- Closes a micro servo's gear room and carries the whole servo on a model's frame.
- Datum: mid-length x, height z from the frame's face; all axes at y = 0.
- Frame: opening 24.2 × 11.7 mm; 2 mm screws at x ±14.5, y 0, or at x ±14, y ±3.1.
- Case below: seam at z -1.3; its lip is 22.08 × 9.58 mm and 0.6 mm high. Four 1.2 mm screws come up at x ±10.45, y ±4.2, to z 3.2.
- Output bearing 5 × 8 × 2 mm: x 6.3, underside z 4.6, 95 N radial. The horn starts at z 7.7.
- Output gear: 9.3 mm across, z 2.05 to 4.3.
- Pins: 1.2 mm at x 0.13, top z 6.1, about 65 N; 1.0 mm at x -5.39, top z 5.0. Their gears end at z 4.45 and 2.05 and need slight end play.
- Horn load 29 N, torque 0.294 N m; dust and vibration. 50,000 a year.

The bearing and the centre pin set the last gear pair's spacing, so one moulding holds both. PA6-GF30 is stiff enough for thin walls and takes the screws' threads directly in 1.0 mm pilot holes.

The output gear governs the width. Side walls of about 0.8 mm leave it about 0.13 mm on each side, and the end wall is hollowed round it.

The bearing presses into a 7.98 mm seat from below, against a shoulder that touches only its outer ring. The seat reaches above the flat top, so a boss 1.4 mm high covers it and ends 0.2 mm under the horn. The centre pin's socket would also break through the top; a lobe 0.8 mm high leaves 0.65 mm over it. Both sockets stop 0.15 mm above their pins.

The tabs are 1.9 mm thick, with six 2.4 mm holes for both screw patterns. The mould parts level with their undersides, where the cover is widest, and the skirt below tapers by 4°.

The model, in FreeCAD:

```python
"""Top cover. Heights here count from the servo's underside: the frame's face, the brief's z 0, is at 21.5."""

import math
import FreeCAD as App
import Part
from FreeCAD import Vector

LENGTH, WIDTH, HEIGHT = 23.8, 11.3, 27.6
CORNER_R = 0.8
TOP_EDGE_R = 0.7
UPPER_SEAM = 20.2
DRAFT = 0.5
SKIRT_DRAFT = 4
WALL = 0.9  # ceiling
COVER_WALL = 0.82
RIB, ROOT_R = 0.9, 0.3
LEAD_IN, LEAD_ANGLE = 0.3, 30  # of the seats
SEAM_BEVEL, EDGE_R = 0.15, 0.2
TAB_SPAN, TAB_WIDTH, TAB_THICK, TAB_R, TAB_Z = 33.0, 9.7, 1.9, 2.0, 21.5
TAB_HOLE_D, MIDDLE_HOLE_SPAN, OUTER_HOLE_SPAN, OUTER_HOLE_PITCH = 2.4, 29.0, 28.0, 6.2
OUTPUT_X = LENGTH / 2 - 5.6
BOSS_D, BOSS_TOP_D, BOSS_HEIGHT, BOSS_BEVEL, BOSS_BLEND_R = 9.2, 8.0, 1.4, 0.6, 0.4
LOBE_D, LOBE_NECK, LOBE_HEIGHT = 2.9, 2.2, 0.8
LOBE_BLEND_R = 0.8
DIMPLE_X, DIMPLE_D, DIMPLE_DEPTH, PIP_D, PIP_OFFSET = -2.9, 2.5, 0.2, 1.0, 0.4
SCREW_X, SCREW_Y = 10.45, 4.2
CLEAR_D = 1.35
PILOT_D = 1.0
PILOT_END = 25.5
COVER_POST_R = 1.15
# the wheel's teeth are thinned
THIRD_MESH = dict(module=0.25, pinion=10, wheel=34, pinion_tip=3.2, wheel_tip=8.78, thinning=0.02)
LAST_MESH = dict(module=0.3, pinion=11, wheel=30, pinion_tip=4.14, wheel_tip=9.3, thinning=0.01)
CENTRE_SPARE = 0.02  # on each centre distance; with their float on the pins, all meshes then run freely from 0.045 short to 0.065 long
CENTRE_X = OUTPUT_X - LAST_MESH["module"] * (LAST_MESH["pinion"] + LAST_MESH["wheel"]) / 2 - CENTRE_SPARE
REAR_X = CENTRE_X - THIRD_MESH["module"] * (THIRD_MESH["pinion"] + THIRD_MESH["wheel"]) / 2 - CENTRE_SPARE
CENTRE_PIN_D, CENTRE_PIN_LENGTH, CENTRE_PIN_Z = 1.2, 10.5, 17.1  # 93 N at stall bend it with 820 MPa; the cover bears about 65 N of that
REAR_PIN_D, REAR_PIN_LENGTH, REAR_PIN_Z = 1.0, 7, 19.5
SOCKET_PLAY = 0.01
PIN_BOSS_D = 2.8
FIRST_Z = 18.2
FIRST_HEIGHT = 3.5
SECOND_Z = 20.6
SECOND_HEIGHT = 2.95
THIRD_Z = FIRST_Z + FIRST_HEIGHT
THIRD_HEIGHT = 4.25
END_PLAY = 0.15
OUTPUT_ROOM_R = LAST_MESH["wheel_tip"] / 2 + 0.15
EASED_ARC = 130
UPPER_BEARING, UPPER_BEARING_Z = (5, 8, 2), 26.1
RING = 0.4
RING_RELIEF = 0.15
SEAT_GRIP = 0.02
CORNERS = [(1, 1), (-1, 1), (-1, -1), (1, -1)]  # counterclockwise
SCREWS = [(sx * SCREW_X, sy * SCREW_Y) for sx, sy in CORNERS]
CEILING = HEIGHT - WALL
UP = Vector(0, 0, 1)


def slope(degrees):
    return math.tan(math.radians(degrees))


def polar(centre, r, angle):
    a = math.radians(angle)
    return centre + Vector(r * math.cos(a), r * math.sin(a), 0)


def arc(centre, r, start, end):
    """A level arc from one angle to the other, either way round."""
    return Part.Arc(polar(centre, r, start), polar(centre, r, (start + end) / 2), polar(centre, r, end)).toShape()


def outline(pieces):
    """A closed wire of arcs and lines in order, with straight edges across the gaps."""
    edges = []
    for piece, following in zip(pieces, pieces[1:] + pieces[:1]):
        edges.append(piece)
        end, start = piece.Vertexes[-1].Point, following.Vertexes[0].Point
        if end.distanceToPoint(start) > 1e-6:
            edges.append(Part.makeLine(end, start))
    return Part.Wire(edges)


def rounded(length, width, r, z):
    return outline([arc(Vector(sx * (length / 2 - r), sy * (width / 2 - r), z), r, 90 * i, 90 * i + 90)
                    for i, (sx, sy) in enumerate(CORNERS)])


def tapered(length, width, r, z, height, taper):
    """A rounded block that narrows from height z, upwards or downwards."""
    inset = abs(height) * slope(taper)
    return Part.makeLoft([rounded(length, width, r, z),
                          rounded(length - 2 * inset, width - 2 * inset, r - inset, z + height)], True, True)


def edges_at(shape, z):
    return [e for e in shape.Edges if abs(e.CenterOfMass.z - z) < 0.01]


def room(start, end, wall, post_r):
    """The inside of a case part, narrowing from height start to end: within the wall, clear of the four screw posts."""
    reach = post_r + ROOT_R
    lean = math.degrees(math.asin((LENGTH / 2 - wall - ROOT_R - SCREW_X) / reach))
    plans = []
    for z, inset in ((start, 0), (end, abs(end - start) * slope(DRAFT))):
        arcs = []
        for i, (x, y) in enumerate(SCREWS):
            post, turn = Vector(x, y, z), 90 * i
            first, last = turn - 90 + lean, turn - 180 - lean
            arcs += [arc(polar(post, reach, first), ROOT_R - inset, turn, turn + 90 + lean),
                     arc(post, post_r + inset, first, last),
                     arc(polar(post, reach, last), ROOT_R - inset, turn - lean, turn + 90)]
        plans.append(outline(arcs))
    return Part.makeLoft(plans, True, True)


def seat(d, depth, mouth):
    """A bore along +z from its mouth, with a lead-in."""
    lead = Part.makeCone(d / 2 + LEAD_IN * slope(LEAD_ANGLE), d / 2, LEAD_IN, mouth)
    return lead.fuse(Part.makeCylinder(d / 2, depth - LEAD_IN, mouth + Vector(0, 0, LEAD_IN)))


# shell, widest at the parting under the tabs
shell = tapered(LENGTH, WIDTH, CORNER_R, TAB_Z, HEIGHT - TAB_Z, DRAFT)
shell = shell.makeFillet(TOP_EDGE_R, edges_at(shell, HEIGHT))
skirt = tapered(LENGTH, WIDTH, CORNER_R, TAB_Z, UPPER_SEAM - TAB_Z, SKIRT_DRAFT)
skirt = skirt.makeChamfer(SEAM_BEVEL, edges_at(skirt, UPPER_SEAM))
cover = shell.fuse(skirt).removeSplitter()

# tabs, with rounded edges and bevelled holes
tabs = tapered(TAB_SPAN, TAB_WIDTH, TAB_R, TAB_Z, TAB_THICK, DRAFT)
tabs = tabs.makeFillet(EDGE_R, edges_at(tabs, TAB_Z + TAB_THICK))
holes = [(sx * MIDDLE_HOLE_SPAN / 2, 0) for sx in (1, -1)]
holes += [(sx * OUTER_HOLE_SPAN / 2, sy * OUTER_HOLE_PITCH / 2) for sx, sy in CORNERS]
for x, y in holes:
    tabs = tabs.cut(Part.makeCylinder(TAB_HOLE_D / 2, TAB_THICK, Vector(x, y, TAB_Z)))
tabs = tabs.makeChamfer(EDGE_R / 2, [e for e in edges_at(tabs, TAB_Z + TAB_THICK) if e.isClosed()])
cover = cover.fuse(tabs).removeSplitter()

# lobe over the centre pin, output boss and dimple
centre = Vector(CENTRE_X, 0, HEIGHT)
reach = LOBE_D / 2 + LOBE_BLEND_R
lean = math.degrees(math.asin((LOBE_NECK / 2 + LOBE_BLEND_R) / reach))
lobe = Part.Face(outline([
    arc(polar(centre, reach, lean), LOBE_BLEND_R, 270, 180 + lean),
    arc(centre, LOBE_D / 2, lean, 360 - lean),
    arc(polar(centre, reach, -lean), LOBE_BLEND_R, 180 - lean, 90),
    Part.makeLine(centre + Vector(LOBE_D, -LOBE_NECK / 2, 0), centre + Vector(LOBE_D, LOBE_NECK / 2, 0)),
])).extrude(Vector(0, 0, LOBE_HEIGHT))
lobe = lobe.makeFillet(EDGE_R, edges_at(lobe, HEIGHT + LOBE_HEIGHT))
cover = cover.fuse(lobe).removeSplitter()

bevel_z = HEIGHT + BOSS_HEIGHT - BOSS_BEVEL
boss = Part.makeCylinder(BOSS_D / 2, BOSS_HEIGHT - BOSS_BEVEL, Vector(OUTPUT_X, 0, HEIGHT))
boss = boss.fuse(Part.makeCone(BOSS_D / 2, BOSS_TOP_D / 2, BOSS_BEVEL, Vector(OUTPUT_X, 0, bevel_z)))
boss = boss.makeFillet(BOSS_BLEND_R, edges_at(boss, bevel_z) + edges_at(boss, HEIGHT + BOSS_HEIGHT))
cover = cover.fuse(boss).removeSplitter()

floor_z = HEIGHT - DIMPLE_DEPTH
cover = cover.cut(Part.makeCone(DIMPLE_D / 2 - 0.1, DIMPLE_D / 2, DIMPLE_DEPTH, Vector(DIMPLE_X, 0, floor_z)))
cover = cover.fuse(Part.makeCone(PIP_D / 2, PIP_D / 2 - 0.1, DIMPLE_DEPTH * 0.75, Vector(DIMPLE_X + PIP_OFFSET, 0, floor_z)))

# gear room
cover = cover.cut(room(UPPER_SEAM, CEILING, COVER_WALL, COVER_POST_R)).removeSplitter()

# end wall and screw posts are eased round the output gear
height = UPPER_BEARING_Z - UPPER_SEAM
base = Vector(OUTPUT_X, 0, UPPER_SEAM)
easing = Part.makeCone(OUTPUT_ROOM_R + height * slope(DRAFT), OUTPUT_ROOM_R, height, base, UP, EASED_ARC)
easing.rotate(base, UP, -EASED_ARC / 2)
cover = cover.cut(easing).removeSplitter()

# bearing seat, whose shoulder touches the outer ring only, open to the shaft
bore, outside, width = UPPER_BEARING
seat_r = WIDTH / 2 - COVER_WALL / 2
mouth = Vector(OUTPUT_X, 0, UPPER_BEARING_Z)
pad = Part.Face(outline([
    arc(mouth, seat_r, 90, 270),
    Part.makeLine(mouth + Vector(seat_r - 0.1, -seat_r, 0), mouth + Vector(seat_r - 0.1, seat_r, 0)),
])).extrude(Vector(0, 0, CEILING - UPPER_BEARING_Z))
cover = cover.fuse(pad).removeSplitter()
cover = cover.cut(seat(outside - SEAT_GRIP, width, mouth))
cover = cover.cut(Part.makeCylinder(outside / 2 - RING, width + RING_RELIEF, mouth))
cover = cover.cut(Part.makeCylinder(bore / 2 + 0.15, width + BOSS_HEIGHT, mouth))

# bosses and sockets of the gear pins, joined by a rib that backs the dimple
rib = Part.makeBox(CENTRE_X - REAR_X, RIB, CEILING - UPPER_BEARING_Z, Vector(REAR_X, -RIB / 2, UPPER_BEARING_Z))
cover = cover.fuse(rib).removeSplitter()
for x, pin_d, pin_top, gear_top in ((CENTRE_X, CENTRE_PIN_D, CENTRE_PIN_Z + CENTRE_PIN_LENGTH, THIRD_Z + THIRD_HEIGHT),
                                    (REAR_X, REAR_PIN_D, REAR_PIN_Z + REAR_PIN_LENGTH, SECOND_Z + SECOND_HEIGHT)):
    mouth_z = gear_top + END_PLAY
    mouth = Vector(x, 0, mouth_z)
    pin_boss = Part.makeCone(PIN_BOSS_D / 2, PIN_BOSS_D / 2 + (CEILING - mouth_z) * slope(2 * DRAFT), CEILING - mouth_z, mouth)
    cover = cover.fuse(pin_boss).removeSplitter()
    cover = cover.cut(seat(pin_d + SOCKET_PLAY, pin_top + END_PLAY - mouth_z, mouth))

# pilot holes of the case screws
for x, y in SCREWS:
    pilot = Part.makeCone(CLEAR_D / 2, PILOT_D / 2, 0.3, Vector(x, y, UPPER_SEAM))
    pilot = pilot.fuse(Part.makeCylinder(PILOT_D / 2, PILOT_END - UPPER_SEAM - 0.3, Vector(x, y, UPPER_SEAM + 0.3)))
    cover = cover.cut(pilot)

result = cover.removeSplitter()
Part.show(result)
```
